Four thermocouple sockets, set at quarter turns, must slide together through a port of 34.8 mm bore. Design their outer half, the cover.

Zero is the socket's mouth on the joint plane, z outward; the port's axis is at z = -12.3. The lower half is 25.4 long and 16 wide, with 2.5 rear corners. It has a tapered pilot, 2 across and 0.8 high, at x = 7, y = 0, and 2.4 holes at x = 4 and 10.

Pins reach z = 0.4 and x = 10: plus 2.4 wide at y = 3.95, minus 3.2 at -3.95. Over them lie springs 1.6 wide, up to z = 1.8; their tails, 5 wide, reach z = 0.2 and x = 14.5. Terminal heads, 4 across at x = 16.5, y = ±3.95, reach z = 2.2 with a wire clamped. The cable is 4 mm. M2 x 6 screws at x = 22, y = ±5 need nuts between z = -2 and -3.6.

Ultra-high vacuum, 400 °C, 2,400 a year. Bare wires must stay apart.

The port decides the outside. With its top at z = 3.3 and square edges, a corner would lie √(15.6² + 8²) = 17.5 from the axis, more than the bore's 17.4. Rounding the edges to 1.2 brings it to 17.1.

Heat and vacuum call for alumina, dry pressed and fired. Its hollows open toward the joint or the top, so the cover leaves the die straight.

Slots 2.85 and 3.65 wide and 0.75 high pass the pins, with flared mouths. Above them channels 2.2 wide reach z = 2.2, 0.4 over the springs, and leave a 1.1 roof. The wiring room reaches z = 2.4, 0.2 above a terminal head with its wire. A 1.2 barrier parts the terminals, and notches 0.5 high clear the spring tails.

A recess 2.15 across and 0.95 deep fits over the pilot with play for firing scatter. Counterbores 1.6 deep sink the screw heads flush, so nothing catches in the port. The 2.4 holes continue the lower half's.

The model, in build123d:

```python
"""Vacuum cover."""

from build123d import *

PITCH, BLADE_T, PLUS_W, MINUS_W = 7.9, 0.8, 2.4, 3.2
SOCKET_L, SOCKET_W, SOCKET_T, SOCKET_R, EDGE_R = 25.4, 16, 8, 2.5, 0.4
CERAMIC_R, CERAMIC_INSET = 1.2, 0.7
SEAM_X = 12.8
CABLE_D = 4.4
TIE_X, TIE_D, TIE_SINK = (4, 10), 2.4, 4.2
SCREW_X, SCREW_Y, HEAD_HOLE = 22, 5, 4.3
SLOT_PLAY, HEADROOM, CHANNEL_W, CHANNEL_ROOF, MOUTH_CHAMFER = 0.45, 0.35, 2.2, 1.1, 0.4
ROOM_DRAFT = 3
TERMINAL_X, SCREW_HOLE, CABLE_X = 16.5, 2.4, 18.4
ROOM_X, ROOM_L, ROOM_W, ROOM_ROOF, ROOM_R = 13.8, 5.4, 13.3, 0.9, 0.5  # room over the terminals
BARRIER_L, BARRIER_W, NOTCH_L, NOTCH_H = 3.7, 1.2, 3, 0.5
PILOT_X, PILOT_D, PILOT_H, PILOT_PLAY, PILOT_DRAFT = 7, 2, 0.8, 0.15, 10
CONTACT_T = 0.6
TAB_W = 5
TAB_R = 0.5
TAB_PLAY = 0.3
TAB_X, TAB_END, BED_Z = SEAM_X + TAB_PLAY / 2, TERMINAL_X + TAB_W / 2, -BLADE_T / 2 - CONTACT_T
HEAD_H = 1.6
COVER_SCREWS = [(SCREW_X, side * SCREW_Y) for side in (-1, 1)]


def blade_slots(draft, minus_side, top=SOCKET_T / 2):
    """A wide and a narrow slot for contact and blade, each with a flared mouth and a channel over it for the spring."""
    height, on_floor = CONTACT_T + BLADE_T + HEADROOM, (Align.CENTER, Align.MIN)
    with BuildPart() as slots:
        for side, width in ((minus_side, MINUS_W + SLOT_PLAY), (-minus_side, PLUS_W + SLOT_PLAY)):
            mouth = Plane.YZ * Pos(side * PITCH / 2, BED_Z)
            with BuildSketch(mouth):
                Rectangle(width, 2 * height)
                Rectangle(CHANNEL_W, top - CHANNEL_ROOF - BED_Z, align=on_floor)
            extrude(amount=SEAM_X, taper=draft)
            with BuildSketch(mouth):
                Rectangle(width + 2 * MOUTH_CHAMFER, 2 * (height + MOUTH_CHAMFER))
            extrude(amount=2 * MOUTH_CHAMFER, taper=45)
        split(bisect_by=Plane.XY.offset(BED_Z))  # the contact's bed is level
    return slots.part


def tab_pockets():
    with BuildPart() as pockets:
        with BuildSketch(), Locations((SEAM_X, 0)), GridLocations(0, PITCH, 1, 2):
            RectangleRounded(TAB_END - TAB_X + TAB_PLAY, TAB_W + TAB_PLAY, TAB_R, align=(Align.MIN, Align.CENTER))
        extrude(amount=BED_Z)
    return pockets.part


def wire_room(top=SOCKET_T / 2):
    """The hollow in the cover: a barrier parts the terminals, and two notches run on into the slots for the springs."""
    with BuildPart() as room:
        with BuildSketch(), Locations((ROOM_X, 0)):
            RectangleRounded(ROOM_L, ROOM_W, ROOM_R, align=(Align.MIN, Align.CENTER))
            SlotOverall(2 * BARRIER_L, BARRIER_W, mode=Mode.SUBTRACT)
        extrude(amount=top - ROOM_ROOF, taper=ROOM_DRAFT)
        with BuildSketch(), Locations((ROOM_X, 0)), GridLocations(0, PITCH, 1, 2):
            Rectangle(NOTCH_L, ROOM_W - PITCH)
        extrude(amount=NOTCH_H, taper=ROOM_DRAFT)
    return room.part


def socket_shell(draft, minus_side, edge_r=EDGE_R, inset=0):
    """Body and cover as one."""
    middle, top = Plane.XY.offset(-inset), SOCKET_T / 2 - inset
    with BuildPart() as shell:
        with BuildSketch(middle) as plan:
            Rectangle(SOCKET_L, SOCKET_W, align=(Align.MIN, Align.CENTER))
            fillet(plan.vertices().group_by(Axis.X)[-1], SOCKET_R)
        extrude(amount=SOCKET_T / 2, taper=draft)
        fillet(shell.edges().group_by(Axis.Z)[-1], edge_r)
        mirror(about=middle)
        with BuildSketch(Plane.YZ.offset(CABLE_X)):
            Circle(CABLE_D / 2)
        extrude(amount=SOCKET_L, mode=Mode.SUBTRACT)
        for hollow in (blade_slots(draft, minus_side, top), tab_pockets()):
            add(hollow, mode=Mode.SUBTRACT)
        with Locations((0, 0, top)):
            with Locations(*[(x, 0) for x in TIE_X]):
                CounterSinkHole(TIE_D / 2, TIE_SINK / 2, counter_sink_angle=90)
            with Locations(*COVER_SCREWS):
                CounterBoreHole(SCREW_HOLE / 2, HEAD_HOLE / 2, HEAD_H)
    return shell.part


def vacuum_shell(keep):
    """The ceramic shell parts on the blades' plane from end to end, so that both halves leave the die."""
    with BuildPart() as shell:
        add(socket_shell(0, minus_side=-1, edge_r=CERAMIC_R, inset=CERAMIC_INSET))
        split(bisect_by=Plane.XY, keep=keep)
    return shell.part


with BuildPart() as cover:
    add(vacuum_shell(Keep.TOP))
    add(wire_room(SOCKET_T / 2 - CERAMIC_INSET), mode=Mode.SUBTRACT)
    with BuildSketch(), Locations((PILOT_X, 0)):
        Circle((PILOT_D + PILOT_PLAY) / 2)
    extrude(amount=PILOT_H + PILOT_PLAY, taper=PILOT_DRAFT, mode=Mode.SUBTRACT)

result = cover.part
```
